This is the last link of a robot finger: it presses on objects and houses a touch sensor. Datum: the line on which it rolls against the middle link, z toward the fingertip, +y the finger's back.

- Middle link: rolling radius 5 mm, bend 0 to 80°, tooth gaps 6.4 mm wide at 8° and 38° round the arc.
- Two 2 mm elastic cords at x = ±4.6, y = 0.7, 4.3 N each, end here.
- A 0.8 mm tendon at x = 4, y = −3.5 ends here, 21 N at peak. Its lever should grow with the bend.
- Sensor board 11 × 15 × 0.8 mm, corners 2.5 mm, with 1.4 mm of parts behind it and four thin wires along z.
- Silicone pad 14.5 × 20 mm, replaceable by hand; its 1.5 mm spigot has a 0.6 mm bead from 0.8 mm down. Pressed with 3.5 N.
- Neighbouring fingers at 21 mm pitch.
- 40 a year.

Rolling face, pocket and crossing cord channels in one small piece suit powder printing, so it is PA12. It is printed on its side, which keeps layer steps off the rolling face. Two teeth, 6 mm wide overall, engage the middle link's gaps; the wires' 3 mm channel parts each of them, and leaves 1.5 mm on either side.

The link is 16 mm wide and 27 mm long. Its palm side slopes by about 26°, which gives the pad a face just over 20 mm long before its edges are rounded. The board lies 1.5 mm below this face with 0.2 mm play all round, on a ledge over the room for its parts. Above it, a 0.8 mm lip holds the pad's bead.

The tendon runs in an open slot up to 10 mm beyond the contact line. As the joint bends, it lifts like a bowstring and its lever grows. It then turns up to a 3.4 mm well in the back, where the knot can be reached.

The elastics come out through the cheeks 6 mm from the joint, go straight round to the back and are tied to each other in the middle of it. Knots on the cheeks wouldn't clear the next finger: 21 mm pitch leaves 5 mm between links, and two facing knots, each at least two cords or 4 mm thick, need 8 mm. A groove 1.2 mm deep leads each cord from its hole toward the back, and runs out in the rounded edge there; 0.8 mm of the 2 mm cord then stands out of each cheek, 1.6 mm in all. On the back the cords pass 1.3 mm from the tendon's well, which stays open.

The model, in FreeCAD:

```python
"""Finger tip."""

import math
import FreeCAD as App
import Part
from FreeCAD import Vector

DIGIT_W, BACK, BACK_R, PALM_R, EDGE_R = 16, 3.5, 3.5, 5, 1.8
ROLL_R = 5
ROLL_TEETH, TOOTH_W = (8, 38), 6  # teeth at these angles on the rolling faces keep a joint from skidding
TOOTH = [(4.7, 7), (5.1, 7), (5.5, 5.5), (5.9, 2.5)]  # radius and half angle along a flank
LIGAMENT_FREE_D, LIGAMENT_D = 2, 1.6  # elastic cord, slack and as fitted: stretched by half it pulls with about 4.3 N
LIGAMENT_HOLE, LIGAMENT_X = 2, 4.6
LIGAMENT_LIP, LIP_SETBACK = 1.2, 1
TENDON_D, TENDON_HOLE, TENDON_LIP = 0.8, 1.6, 2  # braided polyethylene line of 600 N
LIGAMENT_BEND = LIGAMENT_LIP + LIGAMENT_D / 2
TENDON_BEND = TENDON_LIP + TENDON_D / 2
LEAD_HOLE = 2.8  # for the sensor's four wires
SWING, ARM, ASIDE, SPRING = 80, 3.5, 4, 0.7
BOW_SPAN = 10
LENGTH, CREST, NOSE = 27, 12.5, 3.5
PAD_R = 5
PAD_RIM_R = 0.7
PAD_PLUG = 1.5  # the pad's spigot reaches this deep into the tip, onto the board
PAD_BARB, PAD_LIP = 0.6, 0.8  # a bead round the spigot buttons in under a lip
SENSOR_W, SENSOR_L, SENSOR_T, SENSOR_R = 11, 15, 0.8, 2.5
SLIP = 0.2
KNOT_D = 3


def sin(degrees):
    return math.sin(math.radians(degrees))


def cos(degrees):
    return math.cos(math.radians(degrees))


def tan(degrees):
    return math.tan(math.radians(degrees))


X, Y, Z = Vector(1, 0, 0), Vector(0, 1, 0), Vector(0, 0, 1)


def rod(a, b, d):
    """A boss or a hole from a to b."""
    way = Vector(b) - Vector(a)
    return Part.makeCylinder(d / 2, way.Length, Vector(a), way)


def slot_x(corners, x, width):
    """An outline in (y, z) over a width about x."""
    points = [Vector(x - width / 2, y, z) for y, z in corners]
    return Part.Face(Part.makePolygon(points + points[:1])).extrude(X * width)


def wedge(depth):
    """How far a joint's wedge face lies behind its contact line, at that depth."""
    return (depth - ROLL_R * tan(SWING / 4)) * tan(SWING / 2)


def over(lip, radius, angle=0):
    """A point round a lip, at an angle from +y toward +z."""
    return lip + (Y * cos(angle) + Z * sin(angle)) * radius


def rolling_end(depth, corners, width):
    """A link with its end: the shoulder that stops extension, the rolling arc, and the wedge that stops flexion."""
    x = -width / 2
    arc = [Vector(x, -ROLL_R * sin(a), ROLL_R * (1 - cos(a))) for a in (0, SWING / 4, SWING / 2)]
    outline = [Vector(x, y, z) for y, z in [(-depth, wedge(depth)), *corners]]
    rest = Part.makePolygon([arc[-1], *outline, arc[0]])
    wire = Part.Wire([Part.Arc(*arc).toShape()] + rest.Edges)
    return Part.Face(wire).extrude(X * width)


def bent_channel(lip, radius, d, angles):
    """A channel's turn round a lip of that radius."""
    middle, r, s = radius + d / 2, (d + 0.1) / 2, 0.05
    low, high = middle - r, middle + r
    section = Part.Face(Part.Wire([
        Part.LineSegment(Vector(-s, low, 0), Vector(s, low, 0)).toShape(),
        Part.Arc(Vector(s, low, 0), Vector(s + r, middle, 0), Vector(s, high, 0)).toShape(),
        Part.LineSegment(Vector(s, high, 0), Vector(-s, high, 0)).toShape(),
        Part.Arc(Vector(-s, high, 0), Vector(-s - r, middle, 0), Vector(-s, low, 0)).toShape(),
    ]))
    section = section.transformed(App.Placement(lip, App.Rotation(X, min(angles))).toMatrix())
    return section.revolve(lip, X, max(angles) - min(angles))


def bow_slot(lip, corners):
    """The slot in which the tendon lifts: an outline through these corners, closed round the lip."""
    start = over(lip, TENDON_LIP, 85)
    edges = Part.makePolygon([start, *corners]).Edges
    edges.append(Part.Arc(corners[-1], over(lip, TENDON_LIP, 135), start).toShape())
    width = TENDON_HOLE + 0.2
    outline = Part.Face(Part.Wire(edges)).translated(X * (-width / 2))
    return outline.extrude(X * width)


def side_edges(part):
    """The edges of a link's two cheeks, but for those along its back."""
    return [e for e in part.Edges
            if abs(abs(e.CenterOfMass.x) - DIGIT_W / 2) < 0.01 and e.CenterOfMass.y < BACK - 0.01]


def pad_seat():
    """The sloping face under a pad: y toward the nose, z out of the link."""
    heel, nose = Vector(0, -CREST, wedge(CREST)), Vector(0, -NOSE, LENGTH)
    along = nose - heel
    return App.Placement((heel + nose) * 0.5, App.Rotation(X, math.degrees(math.atan2(along.z, along.y))))


LIGAMENT_EXIT = Vector(DIGIT_W / 2, -0.5, 6)  # on each cheek of a tip; the two cords go round to the back from here, and are tied to each other there
TENDON_KNOT = Vector(ASIDE, 0.5, BOW_SPAN)  # at the foot of a well in the tip's back, where the tendon is tied and set
SENSOR_ROOM_Z = 12.3


def round_sensor(seat, margin, top, bottom):
    """The sensor board's outline, widened all round, between two heights over the seat."""
    w, l = SENSOR_W + 2 * margin, SENSOR_L + 2 * margin
    room = Part.makeBox(w, l, top - bottom, Vector(-w / 2, -l / 2, bottom))
    corners = [e for e in room.Edges if abs(e.CenterOfMass.z - (top + bottom) / 2) < 0.01]
    return room.makeFillet(SENSOR_R + margin, corners).transformed(seat.toMatrix())


seat, depth, far = pad_seat(), CREST + PALM_R, LENGTH + PALM_R

# the cheeks blend into the rolling end, as on the other links
heel = rolling_end(depth, [(-depth, far), (BACK + 1, far), (BACK + 1, 0)], DIGIT_W)
heel = heel.makeFillet(EDGE_R, side_edges(heel))

piece = rolling_end(CREST, [(-NOSE, LENGTH), (-NOSE, LENGTH + 1), (BACK + 1, LENGTH + 1), (BACK + 1, 0)], 2 * DIGIT_W)

nail = Part.makeBox(DIGIT_W, BACK + CREST + 1, LENGTH + 5, Vector(-DIGIT_W / 2, -CREST - 1, -5))
nail = nail.makeFillet(PAD_R + 0.5, [e for e in nail.Edges
                                     if e.CenterOfMass.z > LENGTH - 0.01 and abs(e.CenterOfMass.x) > DIGIT_W / 2 - 0.01])
nail = nail.makeFillet(BACK_R, [e for e in nail.Edges
                                if e.CenterOfMass.y > BACK - 0.01 and e.CenterOfMass.z > -4.99])
piece = piece.common(nail).removeSplitter()

to_seat = seat.inverse()
rim = [e for e in piece.Edges if all(abs(to_seat.multVec(v.Point).z) < 0.001 for v in e.Vertexes)]
piece = piece.makeFillet(PAD_RIM_R, rim)
piece = piece.common(heel).removeSplitter()

# the board's seat
piece = piece.cut(round_sensor(seat, SLIP, 0, -PAD_PLUG - SENSOR_T))
# the groove for the pad's bead
piece = piece.cut(round_sensor(seat, SLIP + PAD_BARB + 0.1, -PAD_LIP, -PAD_PLUG - SLIP))
# room for the converter
piece = piece.cut(round_sensor(seat, -0.6, 0, -PAD_PLUG - SENSOR_T - 1.4))
under = [seat.multVec(Vector(0, y, -3)) for y in (SENSOR_L / 2 - 0.8, 2.5 - SENSOR_L / 2)]
piece = piece.cut(slot_x([(1.6, SENSOR_ROOM_Z), (1.6, LENGTH - 6), *[(p.y, p.z) for p in under], (-7, SENSOR_ROOM_Z)], 0, 6))

for angle in ROLL_TEETH:
    corners = [(r, angle - half) for r, half in TOOTH] + [(r, angle + half) for r, half in reversed(TOOTH)]
    outline = [(-r * sin(a), ROLL_R - r * cos(a)) for r, a in corners]
    piece = piece.fuse(slot_x(outline, 0, TOOTH_W)).removeSplitter()

# the ligaments' lips are rounded, and the lead's channel opens toward the palm
for x in (-LIGAMENT_X, LIGAMENT_X):
    lip = Vector(x, SPRING - LIGAMENT_BEND, LIP_SETBACK)
    piece = piece.cut(bent_channel(lip, LIGAMENT_LIP, LIGAMENT_HOLE, (0, -80)))
piece = piece.cut(slot_x([(1, -1), (1, 8), (-1.5, 8), (-3, 4), (-7, -1)], 0, LEAD_HOLE + 0.2))
piece = piece.cut(rod((0, 0, 0), (0, 0, SENSOR_ROOM_Z + 1), LEAD_HOLE))

lip = Vector(ASIDE, TENDON_BEND - ARM, BOW_SPAN - TENDON_BEND)  # in a tip the tendon passes under its lip, and turns up to its knot
roof, sill = over(lip, TENDON_LIP, 185), [over(lip, TENDON_LIP + TENDON_HOLE - 0.2, angle) for angle in (85, 120)]
piece = piece.cut(bow_slot(lip, [*sill, over(sill[1], BOW_SPAN + 2, 225), over(roof, BOW_SPAN, 272), roof]))
piece = piece.cut(rod((TENDON_KNOT.x, TENDON_KNOT.y - KNOT_D / 2, TENDON_KNOT.z), (TENDON_KNOT.x, BACK + 1, TENDON_KNOT.z), KNOT_D + 0.4))

for way in (-1, 1):
    y = SPRING - LIGAMENT_BEND + LIGAMENT_LIP + LIGAMENT_HOLE / 2
    piece = piece.cut(rod((way * LIGAMENT_X, y, 0), (way * LIGAMENT_X, y, LIGAMENT_EXIT.z + 0.3), LIGAMENT_HOLE))
    piece = piece.cut(rod((way * (LIGAMENT_X - 0.7), y, LIGAMENT_EXIT.z), (way * (LIGAMENT_EXIT.x + 1), LIGAMENT_EXIT.y - 0.4, LIGAMENT_EXIT.z), LIGAMENT_HOLE + 0.2))
    foot = Vector(way * (LIGAMENT_EXIT.x - 0.2), LIGAMENT_EXIT.y, LIGAMENT_EXIT.z)
    groove = rod(foot, (foot.x, BACK, foot.z), LIGAMENT_FREE_D)  # the cord's groove, which runs out in the rounded edge of the back
    piece = piece.cut(groove.rotated(foot, Y, way * 90))

result = piece.removeSplitter()
Part.show(result)
```
